Upper body of a toy robot with an overhead hammer; 150,000 a year. Datum: x forward and y left of the robot's middle, z up from the floor, mm.

- Closes a tub 70 wide, from x -38.4 to 27, by four screws from below at (-27.4, ±29.4) and (22.5, ±29.4).
- Hammer shaft across x 13, z 37, carrying two 23 mm wheels within 3.5 of the middle. Its bearing blocks have tenons: 4.4 x 2.4 at (13, -11.4), and 1.3 x 2 at (7.5, 8.1) and (18.5, 8.1).
- The arm swings 206°, from 12° below the rear horizon over the top to 14° below the front one. This part stops it at both ends, on a socket 8.8 wide that reaches 14 from the shaft. Torque 23 mN m, plus impact.
- Underneath, at z 22.35: a motor 12 high at x 0, and 13.3 mm gears at x 7.9 and 15.8, whose shafts need capping.
- An infrared receiver at x -21 looks up through a glued window, 6.6 long and 7.6 wide.
- This part also holds down the receiver's board, whose top is at z 14.65, at (-20, ±21.7). It caps the 2 mm wheel axles at x 10, z 9, from y ±32.7 to ±33.85, and shuts in two 5 x 2 magnets for side armour at (-5.5, ±32.2), whose tops are at z 7.8. The battery bay's roof, at z 13.85, reaches back to x -32.5 beneath it.

The gears' tops stand at z 29.0, which sets the deck's height. I put the deck at z 30.5 with a 1.4 mm skin and relieve it by 0.4 mm over the gears, so they run 0.5 mm clear. From the deck, flat facets fall to the nose and tail.

The hammer's wheels dip to z 25.5, so the deck has a slot 11.4 mm wide. The slot is the obvious place for the stops: a shoulder at its front end for the blow, and a bridge across it, over the motor, for the rest position. Both meet the arm's socket about 13 mm from the shaft, where 23 mN m presses with 1.8 N. The impact on top of that has to be tested.

ABS suits the blows and lets the bearing blocks be cemented into their pockets. Ribs under the roof cap the gear shafts and the motor. The mould parts along the facets' inner faces, also across the slot, and so needs no slides. A shallow channel runs down the rear slope, with the receiver's opening in it.

The part in build123d (millimetres):

```python
"""Dark shell."""

from math import cos, radians, sin, tan
from build123d import *

DRAFT = 0.6  # on every moulded face deeper than LAND
LAND = 3
FILLET = 0.7
SLIP = 0.15  # play of pegs and glued seats
CUT = Mode.SUBTRACT
BOTH = (1, -1)
PAN = 2.4
SKIN, RIB = 1.4, 1.2
AXLE_Z = 9
JOURNAL = 2.15
MODULE = 0.4
HAMMER_MODULE = 0.5
PINION, GEAR, CLUTCH_PINION, HAMMER_GEAR = 8, 32, 16, 44  # teeth
SET_IN, CAP = 0.08, 0.6  # shafts stand closer by some of their play; journal slots end CAP over their axes
STAGE = MODULE * (PINION + GEAR) / 2 - SET_IN
MOTOR_W = 12
MOTOR_H = 10
MOTOR_L = 15
FINE_JOURNAL = 1.12
BAY_W = 32.8
BAY_WALL = 1.1
ROOF = 13.85
PCB_T = 0.8
PCB_PEG = 21.7
EYE_X = -1
EYE_W = 6.6
EYE_L = 7.6
EYE_LOW = 16.1
SCREW_SEAT, PILOT, BOSS_D = 6.3, 1.6, 4.2  # 2 mm thread-forming screws
SPIGOT_D = 3.8
SPIGOT_H = 0.9
MAGNET_D, MAGNET_T, MAGNET_AT = 5, 2, 1.6  # MAGNET_AT: from the armour's back; a magnet holds its stud with about 1.3 N
D_HALF_W = 35
D_NOSE = (27, 13.7)
D_TAIL = (-38.4, 14)
D_SHOULDER = (-5.5, 27)
DECK_Z, DECK_REAR, DECK_FRONT, DECK_SLOT = 30.5, (-6.5, 18), (22, 21), 5.7
CHANNEL_Y, CHANNEL_D = 6, 1.2
CHANNEL_RELIEF, GEAR_RELIEF = (-23.5, 0.45), (3, 0.4)  # under the channel: front end and depth; under the deck: reach past the gears' axes and depth
D_AXLE = 10
D_OUTER_JOURNAL = (32.7, 33.85)
D_SCREWS = [(x, s * 29.4) for x in (-27.4, 22.5) for s in BOTH]
D_BAY_X = -15
D_PCB_X = -20
HAMMER_AT, HAMMER_RANGE = (13, 37), [-58, 148]  # laid back at rest, and the blow; the head stays off the floor
TRAIN_LEAN, TRAIN_FACE = 11, -9.3
LAST_STAGE = HAMMER_MODULE * (CLUTCH_PINION + HAMMER_GEAR) / 2 - SET_IN
CLUTCH_X = HAMMER_AT[0] + LAST_STAGE * sin(radians(TRAIN_LEAN))
TRAIN_Z = HAMMER_AT[1] - LAST_STAGE * cos(radians(TRAIN_LEAN))
TRAIN_MOTOR_X = CLUTCH_X - 2 * STAGE
ARM_AIM = 134
HUB_WHEEL_R = 11.5
SOCKET_R = 14
SOCKET_W = 8.8
BLOCK_Y = 6
BLOCK_T = 4.2
BLOCK_PEG = 5.5
BLOCK_TENON = (1.3, 2)
POST_Y = 8.4
POST_L = 6
POST_TENON = (4.4, 2.4)
SKIRT_Y = D_HALF_W - 0.22
SKIRT_Z = 5.3
SKIRT_MAGNET = -5.5


def polar(r, angle, about=(0, 0)):
    return about[0] + r * cos(radians(angle)), about[1] + r * sin(radians(angle))


def outline(points, radius=0):
    """A face through the points, with its corners rounded."""
    turn = sum(a[0] * b[1] - a[1] * b[0] for a, b in zip(points, [*points[1:], points[0]]))
    with BuildSketch() as sketch:
        Polygon(*(points if turn > 0 else points[::-1]), align=None)
        if radius:
            fillet(sketch.vertices(), radius)
    return sketch.face()


def rect(x0, x1, y0, y1, radius=0):
    return outline([(x0, y0), (x1, y0), (x1, y1), (x0, y1)], radius)


def drawn(face, z0, z1, draft=None):
    """A face drawn from z0 to z1; deeper than LAND it narrows toward z1 by the draft."""
    depth = abs(z1 - z0)
    draft = DRAFT * (depth > LAND + 0.001) if draft is None else draft
    solid = Solid.extrude_taper(face, (0, 0, depth), draft) if draft else Solid.extrude(face, (0, 0, depth))
    return Pos(0, 0, z0) * (solid if z1 > z0 else solid.mirror(Plane.XY))


def pad(face, z0, z1, mode=Mode.ADD, draft=None):
    add(drawn(face, z0, z1, draft), mode=mode)


def block(x0, x1, y0, y1, z0, z1, mode=Mode.ADD, draft=None):
    pad(rect(x0, x1, y0, y1), z0, z1, mode, draft)


def post(places, d, z0, z1, mode=Mode.ADD, draft=None):
    """Round bosses or holes from z0 to z1."""
    depth = abs(z1 - z0)
    draft = DRAFT * (depth > LAND + 0.001) if draft is None else draft
    planes = [Plane((x, y, z0), (1, 0, 0), (0, 0, z1 - z0)) for x, y in places]
    tip = d / 2 - depth * tan(radians(draft))
    add([Solid.make_cone(d / 2, tip, depth, p) if draft else Solid.make_cylinder(d / 2, depth, p) for p in planes], mode=mode)


def across(face, y0, y1):
    """A side view (x, z) drawn across from y0 to y1."""
    return Solid.extrude(Plane.XZ.offset(-y0) * face, (0, y1 - y0, 0))


def rod(start, end, d):
    way = Vector(end) - Vector(start)
    return Solid.make_cylinder(d / 2, way.length, Plane(start, z_dir=way))


def faceted(facets, inside, inset=0):
    """A convex body round the point inside, bounded by planes through three points each, all moved in by inset."""
    with BuildPart() as body:
        Box(300, 300, 300)
        for a, b, c in facets:
            normal = (Vector(b) - Vector(a)).cross(Vector(c) - Vector(a)).normalized()
            normal *= -1 if normal.dot(Vector(inside) - Vector(a)) > 0 else 1
            split(bisect_by=Plane(Vector(a) - normal * inset, z_dir=normal), keep=Keep.BOTTOM)
    return body.part


def level(x0, z0, x1, z1):
    """A facet that runs square across, given by its side view."""
    return (x0, 0, z0), (x0, 1, z0), (x1, 0, z1)


def paired(*facets):
    return [[(x, s * y, z) for x, y, z in facet] for facet in facets for s in BOTH]


def board_pegs(x):
    return [(x, s * PCB_PEG) for s in BOTH]


def screw_bosses(places, root):
    """A cover's bosses, which hang from the height root."""
    seat = SCREW_SEAT + RIB
    post(places, BOSS_D, root, seat + SPIGOT_H + 0.1)
    post(places, SPIGOT_D, seat + SPIGOT_H + 0.1, seat)


def magnet_keepers(seats, root):
    """Ribs from the height root that shut the magnets in their pockets."""
    rib = rect(-1.8, 1.8, MAGNET_AT + 0.2, MAGNET_AT + MAGNET_T - 0.2)
    add([Pos(x, y) * Rot(0, 0, turn) * drawn(rib, root, z + MAGNET_D / 2 + 0.1) for x, y, turn, z in seats])


def journal(x, z, y0, y1, d, root):
    """A shaft's greased journal in a wall that stands on the height root. From below it is a slot that locates the shaft; from above only its cap."""
    r, top = d / 2, z + CAP
    if root < z:
        mouth = [(r, z), (r, top - 0.25), (r + 0.25, top)]
        add([rod((x, y0, z), (x, y1, z), d), across(outline([(x + u, v) for u, v in mouth] + [(x - u, v) for u, v in mouth[::-1]]), y0, y1)], mode=CUT)
    elif r > CAP:
        block(x - r - 0.2, x + r + 0.2, y0, y1, z, z + r, CUT)


def motor_room(x, z, y0, y1, turn=0):
    """An N20 can's section with 0.05 of play, drawn across."""
    with BuildSketch() as section:
        with Locations((x, z)):
            Circle(MOTOR_W / 2 + 0.05)
            Rectangle(MOTOR_W + 1, MOTOR_H + 0.1, rotation=turn, mode=Mode.INTERSECT)
    return across(section.face(), y0, y1)


def motor_seat(x, z, face, way, root, ribs, turn=0, stop=RIB):
    """One half of a motor's seat, standing on the height root: a wall at its face, cradles and a stop at its tail."""
    y = lambda depth: face - way * depth
    reach = (MOTOR_H if turn else MOTOR_W) / 2 + RIB + 0.1
    block(x - 4.2, x + 4.2, y(0), y(-RIB), root, z + CAP)
    for depth in ribs:
        block(x - reach, x + reach, y(depth), y(depth + RIB), root, z)
    if stop:  # clear of the terminals
        x0, x1, short = (x + 2.8, x + 4.8, 0) if turn else (x - 1.5, x + 1.5, 2.7)
        block(x0, x1, y(MOTOR_L + 0.15), y(MOTOR_L + 0.15 + stop), root, z + (short if root > z else -short))
    add(motor_room(x, z, y(0), y(MOTOR_L), turn), mode=CUT)
    journal(x, z, y(0.1), y(-RIB - 0.1), 4.1, root)


def eye_hole(x):
    u, v = (EYE_W + SLIP) / 2, (EYE_L + SLIP) / 2
    block(x + EYE_X - u, x + EYE_X + u, -v, v, EYE_LOW - 0.5, 23, CUT)


def dark_roof(inset=0.0):
    """All that lies under the faceted roof, or under its inner face."""
    (nose_x, nose_z), (top_x, top_z), (rear_x, rear_y), (front_x, front_y) = D_NOSE, D_SHOULDER, DECK_REAR, DECK_FRONT
    rear, front, nose = (rear_x, rear_y, DECK_Z), (front_x, front_y, DECK_Z), (nose_x, D_HALF_W, nose_z)
    slope = level(*D_TAIL, *D_SHOULDER)
    with BuildPart() as roof:
        add(faceted([slope, level(*D_SHOULDER, *D_NOSE)], (0, 0, 0), inset))
        with BuildPart(mode=CUT):  # the channel, over which the arm lies at rest
            block(-60, rear_x, -CHANNEL_Y - inset, CHANNEL_Y + inset, 0, 40, draft=0)
            add(faceted([slope], (0, 0, 0), inset + CHANNEL_D), mode=CUT)
        sides = roof.edges().filter_by(lambda edge: 1 < abs(edge.center().Y) < 2 * CHANNEL_Y and edge.length > 30).group_by(Axis.Z)
        fillet(sides[-1 if inset else 0], CHANNEL_D / 2)  # the shell's inside corners
        deck = [level(0, DECK_Z, 1, DECK_Z), level(rear_x, DECK_Z, rear_x - 1.2, top_z - 1), level(front_x, DECK_Z, nose_x, 24.5)]
        with BuildPart() as raised:
            add(faceted(deck + paired((rear, front, nose), (rear, nose, (rear_x, rear_y + 1.2, top_z))), (10, 0, 20), inset))
            if inset:
                fillet(raised.edges().filter_by(lambda edge: max(v.Z for v in edge.vertices()) > DECK_Z - inset - 0.01), FILLET)
    return roof.part


SKIRT_SEATS = [(SKIRT_MAGNET, s * SKIRT_Y, 90 + 90 * s, SKIRT_Z) for s in BOTH]


def dark_journals(root):
    for s in BOTH:
        journal(D_AXLE, AXLE_Z, s * (D_OUTER_JOURNAL[0] - 0.3), s * D_OUTER_JOURNAL[1], JOURNAL, root)


TRAIN_WALLS = [TRAIN_FACE - 4.8 - RIB, TRAIN_FACE + 1.4]  # lower y of the two walls that carry the hammer's gears


def train_seat(root):
    """One half of the seats of the hammer's motor, compound gear and clutch shaft, standing on the height root."""
    pin_x, first = CLUTCH_X - STAGE, TRAIN_WALLS[0]
    for y in TRAIN_WALLS:
        block(pin_x - 1.8, CLUTCH_X + 2.4, y, y + RIB + 0.1, root, TRAIN_Z + CAP)
    block(pin_x - 1.8, pin_x + 1.8, first - 1.5, first + 1, root, TRAIN_Z + CAP)
    motor_seat(TRAIN_MOTOR_X, TRAIN_Z, TRAIN_FACE, -1, root, ribs=(1.3,), turn=90)
    for x, d in ((pin_x, FINE_JOURNAL), (CLUTCH_X, JOURNAL)):
        journal(x, TRAIN_Z, first - 2, -DECK_SLOT, d, root)


def rivets():
    """Places of the rivet heads along the roof's edges."""
    rear = [(D_TAIL[0] + 2, y) for y in (10.5, 15, 19.5, 24, 28.5)]
    side = [(x, D_HALF_W - 2) for x in (-27, -22.5, -18, -13.5, -9, -2, 2.5, 7, 11.5, 16)]
    return [(x, s * y) for x, y in rear + side for s in BOTH]


def roof_z(x):
    (x0, z0), (x1, z1) = D_SHOULDER, D_TAIL if x < D_SHOULDER[0] else D_NOSE
    return z0 + (z1 - z0) * (x - x0) / (x1 - x0)


def hammer_stops():
    """Two shoulders in the deck's slot that the arm's socket lands on: one at its front end in the blow, and a bridge over the motor at rest."""
    side = lambda swing, way, r: polar(SOCKET_W / 2, ARM_AIM - swing + 90 * way, polar(r, ARM_AIM - swing, HAMMER_AT))
    front, rear = [side(HAMMER_RANGE[1], -1, r) for r in (HUB_WHEEL_R + 0.2, SOCKET_R + 0.3)], [side(HAMMER_RANGE[0], 1, r) for r in (HUB_WHEEL_R + 0.2, SOCKET_R + 0.6)]
    roof = TRAIN_Z + MOTOR_W / 2 + 0.15
    with BuildPart() as stops:
        add(across(outline([*front, (D_NOSE[0] - 1, 25.6), (D_NOSE[0] - 1.6, 24), (front[0][0] - 0.2, 24)]), -3, 3))
        block(HAMMER_AT[0], D_NOSE[0], -1.8, 1.8, 24, DECK_Z + 2, Mode.INTERSECT)
        add(dark_roof(SKIN), mode=CUT)
        add(across(outline([*rear, (rear[1][0] - 1, rear[1][1]), (rear[1][0] - 1, roof), (rear[0][0], roof)]), -DECK_SLOT - 0.5, DECK_SLOT + 0.5))
    return stops.part


def shell_reliefs():
    """Room under the channel for the bay's roof and the board's parts, and under the deck for the hammer's two large gears."""
    (end, depth), (reach, height) = CHANNEL_RELIEF, GEAR_RELIEF
    with BuildPart() as channel:
        block(D_BAY_X - BAY_W / 2 - BAY_WALL - FILLET, end, -CHANNEL_Y - SKIN - SLIP, CHANNEL_Y + SKIN + SLIP, PAN, DECK_Z, draft=0)
        add(faceted([level(*D_TAIL, *D_SHOULDER)], (0, 0, 0), CHANNEL_D + SKIN - depth), mode=Mode.INTERSECT)
    between = rect(CLUTCH_X - STAGE - reach, CLUTCH_X + reach, TRAIN_WALLS[0] + RIB + 0.3, TRAIN_WALLS[1] - 0.2)
    return [channel.part, drawn(between, DECK_Z - SKIN, DECK_Z - SKIN + height)]


slope = level(*D_TAIL, *D_SHOULDER)
with BuildPart() as shell:
    add(dark_roof())
    block(D_TAIL[0], D_NOSE[0], -D_HALF_W, D_HALF_W, 0, 40, Mode.INTERSECT, draft=0)
    add(dark_roof(SKIN), mode=CUT)
    add(shell_reliefs(), mode=CUT)
    with BuildPart():
        screw_bosses(D_SCREWS, DECK_Z - 6)
        magnet_keepers(SKIRT_SEATS, DECK_Z - 3)
        post(board_pegs(D_PCB_X), 3, DECK_Z - 6, ROOF + PCB_T)
        for s in BOTH:
            block(D_AXLE - 2.6, D_AXLE + 2.6, s * D_OUTER_JOURNAL[0], s * D_OUTER_JOURNAL[1], 22, AXLE_Z + CAP)
        train_seat(DECK_Z - 0.6)
        add(dark_roof(0.6), mode=Mode.INTERSECT)
    dark_journals(DECK_Z)
    post(D_SCREWS, PILOT + 0.05, SCREW_SEAT + RIB, 13.6, CUT)
    block(DECK_REAR[0] - 6, D_NOSE[0] - 1.6, -DECK_SLOT, DECK_SLOT, DECK_Z + 1, 20, CUT)
    add(hammer_stops())
    with BuildPart():  # rails in the channel
        for s in BOTH:
            block(D_TAIL[0] + 1, DECK_REAR[0] - 6, s * (CHANNEL_Y - 1.4), s * (CHANNEL_Y + 0.2), 10, DECK_Z, draft=0)
        add(faceted([slope], (0, 0, 0), CHANNEL_D / 2), mode=Mode.INTERSECT)
        add(faceted([slope], (0, 0, 0), CHANNEL_D + 0.5), mode=CUT)
    post([(x, s * y) for x, y in ((20, 17), (-4.5, 15)) for s in BOTH], 1.5, DECK_Z, DECK_Z - 0.4, CUT)  # screw heads on the deck
    eye_hole(D_PCB_X)
    for x, y, (u, v) in [(0, -POST_Y - POST_L / 2, POST_TENON), *((k * BLOCK_PEG, BLOCK_Y + BLOCK_T / 2, BLOCK_TENON) for k in BOTH)]:  # for the bearings' tenons
        pad(Pos(HAMMER_AT[0] + x, y) * rect(-(u + SLIP) / 2, (u + SLIP) / 2, -(v + SLIP) / 2, (v + SLIP) / 2), DECK_Z, DECK_Z - SKIN, CUT)
    with BuildPart(mode=CUT):  # mock vent, not cut through: a sunk frame round a bar
        block(-23.3, -19.7, -30, -17.6, 15, 25, draft=0)
        block(-22.2, -20.8, -28.9, -18.7, 15, 25, CUT, draft=0)
        add(faceted([slope], (0, 0, 0), 0.45), mode=CUT)
    add([Pos(x, y, roof_z(x) - 0.4) * Solid.make_cone(0.8, 0.5, 0.9) for x, y in rivets()])

result = shell.part
```
